This plate roofs the cutting chamber. Datum: crankshaft axis on its top face, x rearward. Blades sweep 550 mm diameter, 72 below. A 3 mm skirt is welded under the side edges, flush with them, and reaches 77 below. Engine: 60 pilot, three M8 at radius 101.5 (60°, 180°, 300°), 16 kg; it stands on a 5 mm plate, welded on top of this one between two 25 mm square tubes that run from lug to lug. Generator: 18 mm shaft boss at x 220, sliding ±15; M8 bolts at x 197 and 243, y ±92. Four 6 mm lift lugs with 30 mm tabs: x −119 and 121, y ±194. M6 points: belt guard x −40 and 260, y ±71; generator cover x 183.5 and 271.5, y ±122. A 25 mm tailpipe passes at (−283, 116). Rubber flaps hang front and rear from M6 screws 33 below: five at 130 pitch, two at y ±95. Frame walls stand at y ±297; from x 103 posts reach in to ±277, and from x 160 gearcases to ±255; a cross tube comes as near as x 328. Wet grass, stones. 400 yearly.

The outline follows the blades and the room beside them. The front half is 576 mm wide, 13 mm outside the blade circle on each side, which leaves 10 mm between blades and skirt. The rear half is round, of 288 mm radius, so it clears the posts by 7 mm, and at x 160 it is only 239 mm from the centre and passes between the gearcases. A tongue 280 mm wide runs on to x 310 and roofs the outlet.

I use 3 mm S235, laser cut, because some thirty openings come with the outline in one set-up. Front and rear edges fold down 45 mm. These lips hold the flap screws and stiffen the free edges, and lie at least 32 mm from the blades.

A slot of 24 × 54 mm lets the generator's boss slide 15 mm each way. Slots of 30.3 × 6.3 mm locate the lugs for welding. Holes of 10.5 mm take weld nuts for the generator's bolts.

CAD program (OpenSCAD, mm):

```openscad
// Deck top.

$fn = 96;
eps = 0.01;

SIDES = [-1, 1];
SIDE_PLAY = 1;
WELD_GAP = 0.3;
PLATE = 3;
LEVER = 6;

function polar(r, angle) = [r * cos(angle), r * sin(angle)];

PIVOT_X = [-287, -47];
ARM_L = 145;
ARM_ANGLE = 18;
ARM_END = polar(ARM_L, ARM_ANGLE);
CRANK_Y = 198;
HANGER_Y = CRANK_Y - SIDE_PLAY - LEVER;
LUG_TAB = 30;
DECK_X = -30;
DECK_R = 288;
DECK_LIP = 45;
OUTLET_Y = 140;
DECK_FRONT = -316;  // each flap hangs further from the blades than it can bend
DECK_REAR = 310;
LUGS = [for (x = PIVOT_X, s = SIDES) [x + ARM_END[0] - DECK_X, s * (HANGER_Y + LEVER / 2)]];
FLAP_Z = -33;
FLAP_SCREW_D = 6.6;
FRONT_FLAP = [for (k = [-2:2]) k * 130];  // screws
REAR_FLAP = [-95, 95];
ENGINE_SCREWS = [for (a = [60, 180, 300]) polar(101.5, a)];  // 8 inch bolt circle of vertical-shaft engines
ENGINE_SCREW_D = 9;
PILOT_D = 60;
EXHAUST = [-195, 116];
TAILPIPE_D = 25;
TAILPIPE_R = 50;
TAILPIPE_LEG = 38;
GENERATOR_X = 220;
GENERATOR_SLIDE = 15;
SLIDE_BOLTS = [for (i = SIDES, j = SIDES) [GENERATOR_X + i * 23, j * 92]];
GUARD_STUDS = [for (x = [-40, 260], s = SIDES) [x, s * 71]];
COVER_X = [155, 300];
COVER_Y = 110;
COVER_SCREW = [44, 12];
COVER_SCREWS = [for (k = SIDES, s = SIDES)
    [(COVER_X[0] + COVER_X[1]) / 2 + k * COVER_SCREW[0], s * (COVER_Y + COVER_SCREW[1])]];
CLINCH_D = 8.7;
WELD_NUT_D = 10.5;  // DIN 929 M8

TAILPIPE_END = [EXHAUST[0] - TAILPIPE_LEG - TAILPIPE_R, EXHAUST[1]];

// A sheet from x = 0 to length, its end bent down to the lip; the inner radius is the thickness.
module fold(length, half_width) {
    bend = [length - 2 * PLATE, -2 * PLATE];
    rotate([90, 0, 0])
        linear_extrude(2 * half_width, center = true)
            polygon(concat(
                [[0, -PLATE], [0, 0]],
                [for (i = [0:24]) bend + polar(2 * PLATE, 90 - i * 3.75)],
                [[length, -DECK_LIP], [length - PLATE, -DECK_LIP]],
                [for (i = [0:24]) bend + polar(PLATE, i * 3.75)]
            ));
}

module holes(spots, d) {
    for (p = spots)
        translate(p) circle(d = d);
}

module top_openings() {
    hull()
        holes([for (s = SIDES) [GENERATOR_X + s * GENERATOR_SLIDE, 0]], 24);
    holes(SLIDE_BOLTS, WELD_NUT_D);
    for (p = LUGS)
        translate(p) square([LUG_TAB + WELD_GAP, LEVER + WELD_GAP], center = true);
    holes([[0, 0]], PILOT_D + 0.5);
    holes(ENGINE_SCREWS, ENGINE_SCREW_D);
    holes(GUARD_STUDS, 6);
    holes(COVER_SCREWS, CLINCH_D);
    holes([TAILPIPE_END], TAILPIPE_D + 4);
}

module flap_holes(x, screws) {
    for (y = screws)
        translate([x, y, FLAP_Z])
            rotate([0, 90, 0])
                cylinder(h = PLATE + 2 * eps, d = FLAP_SCREW_D, center = true);
}

difference() {
    union() {
        mirror([1, 0, 0]) fold(-DECK_FRONT, DECK_R);
        fold(DECK_REAR, OUTLET_Y);
        translate([0, 0, -PLATE]) cylinder(h = PLATE, r = DECK_R, $fn = 360);
    }
    translate([0, 0, -PLATE - eps])
        linear_extrude(PLATE + 2 * eps) top_openings();
    flap_holes(DECK_FRONT + PLATE / 2, FRONT_FLAP);
    flap_holes(DECK_REAR - PLATE / 2, REAR_FLAP);
}
```
